Four legs join the lower and upper rail frames of a clamping table on which a robot mills plastic parts. Each stands at a corner between two level rail faces, 80 mm wide and exactly 520 mm apart, and joins both for good. It may not stand out past the rails, since people work close to the table. One leg may have to carry 1.5 kN when the load sits over its corner, and someone may push the table top sideways with 300 N, which the legs share. The room is dry. Yearly volume: 4000 legs.

The leg has to keep the top from swaying; the weight itself is small. Square tube, 80 x 80 x 3 mm in S235, is as wide as the rails, so its faces run flush with theirs and the welds lie along full edges. It is sawn square to 520 mm and needs no other work before welding.

Under 1.5 kN its 906 mm² carry 1.7 MPa. A quarter of the sideways push, 75 N, bends a leg held at both ends by 75 x 520³ / (12 x 210,000 x 887,000) = 0.005 mm. A smaller tube would also be strong enough, but would leave a step at the rail on each side. Both ends are closed by the rails, so the leg needs no caps.

The model, in CadQuery:

```python
"""Table leg."""

import cadquery as cq

TABLE_H = 740
TABLE_T = 10
APRON_H = 90
LEG = 80
RAIL_H = 60
TUBE_WALL = 3
TUBE_CORNER = 5
LEG_L = TABLE_H - TABLE_T - APRON_H - 2 * RAIL_H
width = LEG
height = LEG
length = LEG_L

bore = (
    cq.Workplane("XY")
    .box(width - 2 * TUBE_WALL, height - 2 * TUBE_WALL, length)
    .edges("|Z")
    .fillet(TUBE_CORNER - TUBE_WALL)
)

tube = (
    cq.Workplane("XY")
    .box(width, height, length)
    .edges("|Z")
    .fillet(TUBE_CORNER)
    .cut(bore)
)

result = tube
```
